- Holds a pool robot's debris basket in its tunnel. One finger pulls it down 5 mm to free the basket; pushing the basket home must catch it.
- Datum: the fore wall of a pocket in the basket's stern, and the tunnel's roof. Lengths run aft and down.
- Pocket: 37 mm wide, 45 mm deep. Guide ribs at each side leave a 3 mm groove along the fore wall; their inner edges are 27.4 mm apart.
- Catch: a lip of the roof, its fore face 13.5 mm aft. Ahead of it the roof has a recess 29 mm wide and 4.5 mm high.
- Two springs, 4.5 mm across, stand 8.2 mm each side of the middle and 3.8 mm aft, from 28 mm down to 13 mm down. Together they push 3.6 N, and 6.8 N after 5 mm.
- A slot for a 2 mm pin in the fore wall, 10 mm down, limits the rise. A stop rib, 17.5 mm down, ends the pull.
- Robot held stern down, full: 12 N.
- Wet, gritty, 30,000 a year.

The latch slides wet and gritty, so it is moulded in acetal. The danger is that it cocks, since the finger pulls well aft of the guides. Its tongues are 31 mm long and the ledge's outer edge stands 26 mm aft of them, so it jams only above a friction of 31 / (2 x 26) = 0.6, which acetal stays far below.

The ledge juts 6.5 mm from the face for a fingertip. The hook rises 3.5 mm past the roof's lip, and the 5 mm pull takes it 1.5 mm clear. Its fore side slopes at 25 degrees, so the roof presses it down as the basket goes home. The hook's aft face stands 2 mm from the lip, enough play to let it spring up freely.

A boss takes the 2 mm pin that keeps the latch in its pocket, and the same boss lands on the stop, so the finger's force doesn't reach the pin. The body is hollow toward the pocket's wall, for even thickness.

The part in build123d (millimetres):

```python
"""Latch. A slider, open behind, with a finger ledge and a ramped hook. Its tongues are 31 long, and the ledge stands 23 aft of them: 8 N frees it, and it can't cock under a friction of 0.6.
y runs to the bow and z up: the pocket's fore wall is at y = -236, the tunnel's roof at z = 135, and x = 0 is the middle."""

from math import acos, cos, radians, tan
from build123d import *

DRAFT = 0.7  # degrees, where a call gives no other: here the hook's slots
POCKET_X = 18.6
POCKET_Y = -236
LATCH_X = 13
LATCH_Y = (-256.5, POCKET_Y - 0.3)
LATCH_Z = (114, 134)
LEDGE_T, LEDGE_OUT = 3, 6.5
APRON_Y, APRON_Z, APRON_LEAN = -246, 102, 4  # the latch's lower part, behind the ledge
HOOK_Y = -247.5
HOOK_TOP = 138.5
HOOK_RAMP = 25
SPRING_X = 8.2
SPRING_Z = (107, 122)
LATCH_PIN_Z, LATCH_BOSS = 125, 4.8


def slope(angle):
    return tan(radians(angle))


def apron_edge(y):
    return APRON_Z - (y - APRON_Y) * slope(APRON_LEAN)


def rounded(corners, plane=Plane.XY, inset=0.0):
    """A closed outline through corners (u, v, radius), anticlockwise, moved inward by inset."""
    edges, ends = [], []
    for before, here, after in zip(corners[-1:] + corners[:-1], corners, corners[1:] + corners[:1]):
        point, radius = Vector(*here[:2]), here[2] if len(here) > 2 else 0
        come, go = (point - Vector(*before[:2])).normalized(), (Vector(*after[:2]) - point).normalized()
        half, hand = acos(come.dot(go)) / 2, 1 if come.cross(go).Z > 0 else -1
        within = (go - come).normalized()
        point += within * (hand * inset / cos(half))
        radius = radius and radius - hand * inset
        ends.append((point - come * radius * tan(half), point + go * radius * tan(half)))
        if radius:
            edges.append(Edge.make_three_point_arc(ends[-1][0], point + within * radius * (1 / cos(half) - 1), ends[-1][1]))
        edges.append(None)
    lines = iter(Edge.make_line(a[1], b[0]) for a, b in zip(ends, ends[1:] + ends[:1]))
    return plane.from_local_coords(Wire([edge or next(lines) for edge in edges]))


def prism(corners, plane, start, end, inset=0.0):
    return Solid.extrude(Face(rounded(corners, plane.offset(start), inset)), plane.z_dir * (end - start))


def post(at, root, tip, d, draft=DRAFT):
    """A boss or core pin along z, d across at its tip."""
    long, base = abs(tip - root), Plane((*at[:2], root), z_dir=(0, 0, tip - root))
    return Solid.make_cone(d / 2 + long * slope(draft), d / 2, long, base) if draft else Solid.make_cylinder(d / 2, long, base)


def rib(x, y, root, tip, draft=DRAFT, rise=0.0):
    """A rib along z that spans x and y at its tip; with rise, root and tip slope along y."""
    grow = abs(tip - root) * slope(draft)
    (x0, x1), (y0, y1) = sorted(x), sorted(y)
    outline = lambda g, z: Wire.make_polygon([(u, v, z + rise * v) for u, v in [(x0 - g, y0 - g), (x1 + g, y0 - g), (x1 + g, y1 + g), (x0 - g, y1 + g)]])
    return Solid.make_loft([outline(grow, root), outline(0, tip)], ruled=True)


def about(middle, size):
    return middle - size / 2, middle + size / 2


(face, back), (low, top) = LATCH_Y, LATCH_Z
aft = lambda solid: solid.rotate(Axis.X, 90)  # z points aft
side_wall, lip = LATCH_X - 2.2, face - LEDGE_OUT
apron = prism([(APRON_Y - 1, APRON_Z + slope(APRON_LEAN)), (back + 1, apron_edge(back + 1)), (back + 1, top), (APRON_Y - 1, top)], Plane.YZ, -20, 20)
ledge = [(face + 1, low + 0.3), (lip - 0.5, low + 0.45), (lip - 0.5, low + LEDGE_T), (face - 0.2, low + LEDGE_T + 0.2, 1.5), (face + 0.2, low + LEDGE_T + 3), (face + 1, low + LEDGE_T + 3)]
with BuildPart() as latch:
    add([aft(rib(about(0, 2 * LATCH_X - 0.4), (low + 0.2, top - 0.2), -back, -face, 0.6)), aft(rib(about(0, 2 * LATCH_X - 0.5), (APRON_Z - 2, low + 1), -back, -APRON_Y, 0.6)) & apron])
    add([aft(rib(about(0, 2 * side_wall), (low + 2.2, top - 2.2), -back, -face - 2, 0.6)), aft(rib(about(0, 2 * side_wall), (APRON_Z - 2, low + 3), -back, -APRON_Y - 1.7, 0.6))], mode=Mode.SUBTRACT)
    add(prism(ledge[::-1], Plane.YZ, -20, 20) & prism([(0.65 - LATCH_X, lip, 4), (LATCH_X - 0.65, lip, 4), (LATCH_X - 0.5, face + 2), (0.5 - LATCH_X, face + 2)], Plane.XY, low, top))
    add([aft(rib((side * (LATCH_X - 1), side * (POCKET_X - 1.2)), (APRON_Z + 0.4, top - 0.4), -back, -back + 2.1, 0)) for side in (1, -1)])  # the tongues
    toe = HOOK_TOP - (back - HOOK_Y - 0.5) * slope(HOOK_RAMP)
    ramp = prism([(HOOK_Y - 1, top - 2), (back, top - 2), (back, toe), (HOOK_Y + 0.5, HOOK_TOP), (HOOK_Y - 1, HOOK_TOP)], Plane.YZ, -10, 10)
    add(rib((-9, 9), (HOOK_Y, back + 1), top - 1, HOOK_TOP + 1, 0.55) & ramp)  # the hook
    add([rib(about(x, 3), (HOOK_Y + 1.6, back + 1), HOOK_TOP + 1, top + 0.1) for x in (-5.5, 0, 5.5)], mode=Mode.SUBTRACT)
    # the springs' seats with their ribs, and the boss of the pin
    add([aft(rib(about(side * (SPRING_X - 3.4), 1.2), (SPRING_Z[1] + 0.4, top - 1.5), -face - 1, -back + 0.3, 0.6)) for side in (1, -1)])
    add([aft(rib((side * (SPRING_X - 3), side * (LATCH_X - 1)), (SPRING_Z[1] + 0.06, SPRING_Z[1] + 1.6), -face - 1, -back + 0.6, 0.6)) for side in (1, -1)])
    add([aft(rib(about(side * SPRING_X, 1.2), (low + 1.5, SPRING_Z[1] + 0.5), -face - 1, -APRON_Y - 1.5, 0.6)) for side in (1, -1)])
    add(aft(post((0, LATCH_PIN_Z), -face - 1, -back, LATCH_BOSS, 0.6)))
    add([aft(post((0, LATCH_PIN_Z), -back - 1, -back + 7, 1.96, 0)), aft(post((0, LATCH_PIN_Z), -back + 7, -face - 2, 1.3, 0.5))], mode=Mode.SUBTRACT)

result = latch.part
```
